Two small gears run loose on fixed pins in an open ABS housing. This piece closes the housing, keeps the gears on and steadies the pins. Datum: the motor axis where it meets the cover's inner face; y up, z outward.

- Housing seat: 13.3 mm radius about the datum, sides leaning in 24.5°, open at the top, y = 19.8; 1.1 mm deep, down to a ledge 1.2 mm wide that runs round the lower part only, below y = 5.5. The outer face must lie flush, because a deck edge bears on it.
- Pins at y = 8 and 16: 1.4 mm tips reaching z = 1.1, with steps at z = −1.7 (lower) and 0 (upper).
- Gear ends at z = −1.8 (lower) and −0.1 (upper); 0.1 mm end play wanted.
- The upper gear's wheel, 12.6 mm across, has its front at z = −1.8.
- A 2 mm motor shaft ends at z = 0.
- Must go on by hand and stay without screws.
- Dry running, up to 50 °C; 5,000 a year.

The seat gives the outline, and the fit has to do the fastening. The cover is injection-moulded in ABS, like the housing, so both expand alike. Its radius is 13.35 mm, 0.1 mm tight on the diameter, with a 0.15 mm bevel on the inner edge to start it.

The plate is 1.1 mm thick and so ends flush. Both pin holes are 1.36 mm and grip the 1.4 mm tips, which supports the pins at both ends.

The lower gear ends 1.7 mm deeper than the upper. A 3.2 mm boss reaches down to its pin's step and leaves the 0.1 mm of play. The boss is flatted 1.4 mm from its middle, towards the upper gear. The gap to that wheel's teeth is then 8 − 6.3 − 1.4 = 0.3 mm.

A 2.8 mm hole clears the shaft's end. The bottom of the rim has a flat 0.7 mm deep for the gate, so its stub doesn't touch the housing wall.

CAD program (build123d, mm):

```python
"""Gearbox cover. Its rim is pressed between the casing's walls; it stops on the ledge and on the steps of both gear pins, whose tips it grips."""

import math
from build123d import *

GRIP = 0.1  # interference between two mouldings, on the diameter
LEAD_IN = 0.3
MODULE = 0.5
PINION_TEETH = 8
WHEEL_TEETH = 24
GEAR_STEP = MODULE * (PINION_TEETH + WHEEL_TEETH) / 2
WHEEL_FACE = 1.2
WHEEL_GAP = 0.5
GEAR_LEVEL = WHEEL_FACE + WHEEL_GAP  # the upper twin gear runs so much nearer the cover
THRUST_D = 2.8
GEAR_PIN_TIP, TIP_GRIP = 1.4, 0.04  # the cover is pressed on the pins' tips, down to their steps
CASING_R, CASING_TOP, CASING_LEAN, CASING_WALL = 14.6, 19.8, 24.5, 1.3
COVER_T = 1.1
GATE_FLAT = 0.7  # off the cover's lower rim, so that its gate's stub clears the casing's wall
SHAFT_HOLE, THRUST_BOSS_D = 2.8, 3.2  # the boss is flatted to THRUST_D toward the upper gear
ON_BASE = Align.CENTER, Align.CENTER, Align.MIN
HANGING = Align.CENTER, Align.CENTER, Align.MAX
STANDING = Align.CENTER, Align.MIN


def polar(r, degrees):
    return Vector(r, 0).rotate(Axis.Z, degrees)


def round_or_flatted(diameter, flat=None):
    """A circle; with flat, it is cut off so far from its middle."""
    with BuildSketch() as section:
        Circle(diameter / 2)
        if flat:
            with Locations((0, flat)):
                Rectangle(diameter, diameter, align=STANDING, mode=Mode.SUBTRACT)
    return section.sketch


def pear(radius, top):
    """A circle about the motor's axis, with two tangents that lean in to a flat top."""
    lean = math.radians(CASING_LEAN)
    half = (radius - top * math.sin(lean)) / math.cos(lean)
    right, left = polar(radius, CASING_LEAN), polar(radius, 180 - CASING_LEAN)
    with BuildSketch() as outline:
        with BuildLine():
            Polyline(right, (half, top), (-half, top), left)
            ThreePointArc(left, (0, -radius), right)
        make_face()
    return outline.sketch


radius = CASING_R - CASING_WALL + GRIP / 2
outline, boss = pear(radius, CASING_TOP), round_or_flatted(THRUST_BOSS_D, THRUST_D / 2)
with BuildPart() as cover:
    extrude(outline, COVER_T, dir=(0, 0, 1))
    with Locations((0, -radius)):
        Box(2 * radius, 2 * GATE_FLAT, COVER_T, align=ON_BASE, mode=Mode.SUBTRACT)
    Cylinder(SHAFT_HOLE / 2, COVER_T, align=ON_BASE, mode=Mode.SUBTRACT)
    with BuildSketch(), Locations((0, GEAR_STEP)):
        add(boss)
    extrude(amount=-GEAR_LEVEL)  # keeps the lower twin gear at its level; its flat clears the upper one's teeth
    with Locations((0, GEAR_STEP, COVER_T), (0, 2 * GEAR_STEP, COVER_T)):
        Cylinder((GEAR_PIN_TIP - TIP_GRIP) / 2, COVER_T + GEAR_LEVEL, align=HANGING, mode=Mode.SUBTRACT)
    chamfer(cover.faces().filter_by(Axis.Z).sort_by(Axis.Z)[1].outer_wire().edges(), LEAD_IN / 2)

result = cover.part
```
